At the elbow of a bench robot a cap closes the cover and shows that the robot is live. Depths below are from its outer face.

The cover has a recess 3 mm deep, a rounded hexagon of roughly 85 mm across flats that follows the cover's surface. Inside it is a hexagonal opening of 76 mm across flats. On four of the six flats, at 60°, 120°, 240° and 300°, the opening's wall goes on to a depth of 14 mm and ends in a square edge.

A hexagonal light board, 70 mm across flats, lies behind with its face at 8 mm. Three 2.2 mm tapping screws hold it, on a radius of 16 mm at 0°, 120° and 240°. Its LEDs stand in six rows about 30 mm long, parallel to the flats and 31 mm from the centre. A tinted diffuser is glued in from behind to carry their light out.

It must come off without a screw showing. It carries only its own weight and the board. Forty a year.

Snap hooks hold it, since no screw may show. The cap is sintered in PA12, which bends without cracking, and is painted.

The plate is 3 mm thick and lies flush, with about 0.6 mm of play round it. Four hooks, 8 mm wide, reach past the 14 mm edge with barbs that stand 0.8 mm behind it. Each tapers from 1.9 mm near its root to 1.1 mm. Over about 11.5 mm, 0.8 mm of bending strains the root by 1.5 × 1.9 × 0.8 / 11.5² = 1.7 %. The barbs' backs slope, so they draw the cap down and let go when it is prised. How often they survive that is to be tested. With a plain edge the cap could not be prised: a blade in the 0.6 mm gap would only push the plate sideways. So the plate has a notch for a screwdriver, 10 mm wide, in the middle of the flat at 0°, which has no hook: the edge is cut back by 2 mm, and the underside hollowed 1.5 mm deep to 3.5 mm from the edge's line. Leant outward at 45° on the recess's rim, a blade 0.6 mm thick has (2 + 0.6 − 1.5) / √2 = 0.8 mm of room beside the lip, and its tip reaches 3 − 2.6 = 0.4 mm under it. The hollow ends 42.3 − 3.5 − 38 = 0.8 mm outside the opening, which is more than the play, so the recess's floor closes it.

Six slots of 30.2 × 5.2 mm let the light through. Between their ends 4.1 mm of plate is left to carry the middle.

Three posts, 6.5 mm across and 5 mm long, hold the board at its depth. Their 1.7 mm pilot holes stop 2 mm short of the face.

CAD program (CadQuery, mm):

```python
"""Light cap."""

import math
import cadquery as cq

SEAM_3 = 78
SEAM_4 = 256
PLAY = 0.3
ELBOW_R = 48
ROLL_R = 48.5
LIGHT_END = (-8, -59, -108)
RIM = 6  # reach of the round edge at a cap
CAP = 3
CAP_INSET = 0.8
CAP_OPENING = 38
HOOK_ANGLES, HOOK_LENGTH, HOOK_WIDTH, HOOK_ROOT, HOOK_THICK, BARB, BARB_SLOPE = (60, 120, 240, 300), 11, 8, 1.9, 1.1, 0.8, 0.7
BAR_APOTHEM, BAR_DOTS, DOT_PITCH, DOT = 31, 11, 2.5, 5.2
LIGHT_POSTS_R = 16
LIGHT_BOARD_DEPTH = 8
NOTCH_WIDTH, NOTCH_CUT, HOLLOW_REACH, HOLLOW_DEPTH = 10, 2, 3.5, 1.5  # for a screwdriver; cut and reach are from the plate's edge
CORE_HOLE = {2.2: 1.7, 2.9: 2.3}  # for tapping screws in nylon


def oval(a, b=None, n=2):
    """A section of half sizes a, in the link's plane, and b, across it. n: 2 is an ellipse, 3 is full."""
    return lambda c, s: (abs(c / a) ** n + abs(s / (b or a)) ** n) ** (-1 / n)


def hexagon(apothem, n=14):
    """A section of six flats. The higher n, the tighter its corners."""
    sides = [(math.cos(k * math.pi / 3), math.sin(k * math.pi / 3)) for k in range(3)]
    return lambda c, s: apothem * sum(abs(c * p + s * q) ** n for p, q in sides) ** (-1 / n)


def eased(stations, values, x):
    """A fair curve through the values at the stations."""
    last = len(stations) - 1
    k = min(max(sum(station <= x for station in stations) - 1, 0), last - 1)
    h = stations[k + 1] - stations[k]
    p, q = ((values[j] - values[i]) / (stations[j] - stations[i]) * h for i, j in ((max(k - 1, 0), k + 1), (k, min(k + 2, last))))
    t = (x - stations[k]) / h
    if not 0 <= t <= 1:
        return values[k] + p * t if t < 0 else values[k + 1] + q * (t - 1)
    return (1 - t) ** 2 * ((1 + 2 * t) * values[k] + t * p) + t * t * ((3 - 2 * t) * values[k + 1] + (t - 1) * q)


def limb(along, rows, low=-math.inf):
    """A body along "x" or "y" through rows (station, centre, section), as the distance and the way out to a point.
    Past low it closes as a barrel."""
    stations, centres, sections = zip(*rows)

    def away(x, y, z):
        s, u = (x, y) if along == "x" else (y, x)
        past, u = s - max(s, low), u - eased(stations, centres, s) or 1e-6
        w = math.hypot(z, past)
        r = math.hypot(u, w)
        d = r - eased(stations, [section(u / r, w / r) for section in sections], s)
        k = math.hypot(past, u, z)
        return d, ((past / k, u / k, z / k) if along == "x" else (u / k, past / k, z / k))
    return away


def end_cut(x, y, angle):
    """The flat that a cap's round edge runs out into."""
    c, s = math.cos(math.radians(angle)), math.sin(math.radians(angle))
    return lambda px, py, pz: (px - x) * c + (py - y) * s - 0.15 * RIM


class Skin:
    """A trunk, with branches blended on and trims rounded off by their radii."""

    def __init__(self, trunk, branches, trims):
        self.trunk, self.branches, self.trims = trunk, branches, trims

    def away(self, x, y, z):
        d, way = self.trunk(x, y, z)
        for branch, radius in self.branches:
            e, other = branch(x, y, z)
            k = 1 + radius * (1 - sum(a * b for a, b in zip(way, other)))
            d = min(d, e) - max(k - abs(d - e), 0) ** 2 / (4 * k)
        for trim, k in self.trims:
            e = trim(x, y, z)
            d = max(d, e) + max(k - abs(d - e), 0) ** 2 / (4 * k)
        return d

    def reach(self, start, way):
        """How far the surface is from a point inside, and its normal where it is met."""
        at = lambda r: [p + r * w for p, w in zip(start, way)]
        r, d = 0, self.away(*start)
        while d < 0:
            before, inside, r = r, d, r + max(-0.9 * d, 2)
            d = self.away(*at(r))
        while abs(d) > 1e-6:
            before, inside, r = r, d, r - d * (r - before) / (d - inside)
            d = self.away(*at(r))
        x, y, z = at(r)
        normal = cq.Vector(self.away(x + 0.01, y, z) - d, self.away(x, y + 0.01, z) - d, self.away(x, y, z + 0.01) - d).normalized()
        return r, normal


FORE_SKIN = Skin(
    limb("x", [(0, -6, oval(55, 49, 3.6)), (65, -2, oval(50.5, 47.5, 3)), (150, 0, oval(47, 47, 2.6)), (SEAM_4, 0, oval(ROLL_R))], low=12),
    [(limb("y", [(LIGHT_END[1], LIGHT_END[0], hexagon(45.5, 12)), (10, -2, hexagon(48, 8)), (SEAM_3, 0, oval(ELBOW_R))]), 26)],
    [(end_cut(*LIGHT_END), RIM)])


def half_outline(skin, end, inset, side, steps=24):
    """The skin's section at an end, on one side (1 or -1), laid flat in XY."""
    x, y, angle = end
    c, s = side * math.cos(math.radians(angle + 90)), side * math.sin(math.radians(angle + 90))
    top = []
    for t in (k * math.pi / steps for k in range(steps // 2 + 1)):
        way = (c * math.sin(t), s * math.sin(t), math.cos(t))
        r, normal = skin.reach((x, y, 0), way)
        r -= inset / normal.dot(cq.Vector(*way))
        top.append(cq.Vector(side * r * math.sin(t), r * math.cos(t), 0))
    normal = skin.reach((x, y, 0), (0, 0, 1))[1]
    lead = cq.Vector(side, -(normal.x * c + normal.y * s) / normal.z, 0) * (top[0].y * math.pi / steps)
    points = top + [cq.Vector(p.x, -p.y, 0) for p in top[-2::-1]]
    return cq.Edge.makeSpline(points, tangents=[lead, cq.Vector(-lead.x, lead.y, 0)], parameters=list(range(steps + 1)), scale=False)


def cap_outline(skin, end, inset):
    return cq.Wire.assembleEdges([half_outline(skin, end, inset, side) for side in (1, -1)])


def make_cap(skin, end):
    """The hooks' sloping backs draw the cap onto its ledge, and let go when it is prised."""
    outer, tip, catch = CAP_OPENING - PLAY, CAP_OPENING + BARB, -CAP - HOOK_LENGTH
    cap = cq.Workplane("XY").add(cap_outline(skin, end, CAP_INSET + PLAY)).toPending().extrude(-CAP)
    hook = (
        cq.Workplane("XZ")
        .polyline([(outer, -CAP), (outer - HOOK_ROOT - 0.5, -CAP), (outer - HOOK_ROOT, -CAP - 1), (outer - HOOK_THICK, catch - 3.5),
                   (outer - 0.3, catch - 3.5), (tip, catch - 1), (tip, catch - BARB * BARB_SLOPE), (outer, catch + PLAY * BARB_SLOPE)])
        .close()
        .extrude(HOOK_WIDTH / 2, both=True)
    )
    for angle in HOOK_ANGLES:
        cap = cap.union(hook.rotate((0, 0, 0), (0, 0, 1), angle))
    return cap


def light_bar(dot):
    dots = cq.Sketch().rarray(1, DOT_PITCH, 1, BAR_DOTS).circle(dot / 2).reset().clean()
    return cq.Workplane("XY").placeSketch(dots).extrude(-CAP).translate((BAR_APOTHEM, 0, 0))


def light_posts(z, d, length):
    return cq.Workplane("XY", origin=(0, 0, z)).polarArray(LIGHT_POSTS_R, 0, 360, 3).circle(d / 2).extrude(length)


cap = make_cap(FORE_SKIN, LIGHT_END)
bar = light_bar(DOT)
for k in range(6):
    cap = cap.cut(bar.rotate((0, 0, 0), (0, 0, 1), 60 * k))
cap = cap.union(light_posts(-CAP, 6.5, CAP - LIGHT_BOARD_DEPTH))
cap = cap.cut(light_posts(-LIGHT_BOARD_DEPTH, CORE_HOLE[2.2], 6))
edge = cap.val().BoundingBox().xmax  # of the flat at 0 degrees, which has no hook
for reach, top in ((NOTCH_CUT, 1), (HOLLOW_REACH, HOLLOW_DEPTH - CAP)):
    cap = cap.cut(
        cq.Workplane("XY")
        .box(reach + 1, NOTCH_WIDTH, CAP + 2, centered=(False, True, False))
        .translate((edge - reach, 0, top - CAP - 2))
    )

result = cap
```
